- The shaft of a small gimbal motor: it joins the rotor's cap to two ball bearings, and the motor's leads pass through it.
- All heights from the motor's mounting face; nothing may stand below it or above 15.5 mm.
- Bearings: 5 mm bore, at 1.5 to 4.5 and 8 to 11 mm. Their inner rings must slide on by hand.
- Between the upper bearing and the cap, at 11 to 11.2 mm, a wave washer of 5.1 mm bore preloads the bearings.
- Below the lower bearing come a 0.2 mm shim and a 0.5 mm external circlip for a 5 mm shaft.
- Cap: reamed 5 mm bore from 11.2 to 15.1 mm, then a recess 6.4 mm across.
- Leads: three, 0.8 mm each, slack enough to twist.
- Worst load: a hard landing, 0.7 N m of bending where the shaft enters the cap. The load must not draw it out of the cap.
- Damp air; 3,000 a year.

Three 0.8 mm leads in a bundle need a circle of 1.7 mm. A 3 mm bore leaves them room to twist and still gives a 1 mm wall. Bending at the cap is 700/(π(5⁴ − 3⁴)/(32 × 5)) = 66 MPa, far below what hardened steel bears.

Stainless 420 resists damp and can be hardened, so the sliding bearing rings don't wear it. The journal is 4.988 mm for a free fit; above 11 mm the seat grows to 5.02 mm for the press.

The shaft goes in from outside as far as a 6 mm head, 0.4 mm high. A pull from the bearings therefore seats it more firmly. A groove 0.6 mm wide and 4.8 mm across its floor takes the circlip, with 0.8 mm of metal beyond it.

It is turned from bar of the head's size and hardened. Journal, seat and shoulder are then ground in one plunge, which keeps them in line.

CAD program (FreeCAD, mm):

```python
"""Shaft. Hollow, for the motor's own leads, hardened and ground. It is pressed in from outside as far as its head, so the load can't draw it out of the cap.
The fit presses with 110 MPa as drawn, and with 60 when warm and at mid tolerance; a 10 g landing asks for 41."""

import FreeCAD as App
import Part
from FreeCAD import Vector

EDGE = 0.3  # edge breaks and lead-ins
MOTOR_L = 15.5
BEARING_BORE = 5
BEARING_Z, BEARING_TOP = 1.5, 11  # outer faces of the pair
SHAFT_BORE, SHAFT_HEAD_D, SHAFT_HEAD_H, GROOVE_D, GROOVE_W = 3, 6, 0.4, 4.8, 0.6
WASHER_T = 0.2
CLIP_T = 0.5
SHAFT_PRESS = 0.02
JOURNAL_PLAY = 0.012
WASHER_Z = BEARING_Z - WASHER_T
CLIP_Z = WASHER_Z - CLIP_T  # wave washer and magnets both press the stator onto shim and circlip, and that against the groove's outer flank
HEAD_Z = MOTOR_L - SHAFT_HEAD_H


def turned(*profile):
    """The half section (radius, z) of a round piece."""
    points = [Vector(r, 0, z) for r, z in profile]
    return Part.Face(Part.makePolygon(points + points[:1]))


HUB_BORE = BEARING_BORE
JOURNAL_D = BEARING_BORE - JOURNAL_PLAY
SHAFT_SEAT_D = HUB_BORE + SHAFT_PRESS
LEAD = 0.2  # lead-ins on thin walls

journal, seat, head, bore = JOURNAL_D / 2, SHAFT_SEAT_D / 2, SHAFT_HEAD_D / 2, SHAFT_BORE / 2
groove = GROOVE_D / 2
section = turned((bore + LEAD, 0), (journal - LEAD, 0), (journal, LEAD),
                 (journal, CLIP_Z), (groove, CLIP_Z), (groove, CLIP_Z + GROOVE_W), (journal, CLIP_Z + GROOVE_W),
                 (journal, BEARING_TOP), (seat, BEARING_TOP + LEAD), (seat, HEAD_Z),
                 (head, HEAD_Z), (head, MOTOR_L), (bore + EDGE, MOTOR_L), (bore, MOTOR_L - EDGE), (bore, LEAD))
shaft = section.revolve(Vector(0, 0, 0), Vector(0, 0, 1), 360)

result = shaft
Part.show(result)
```
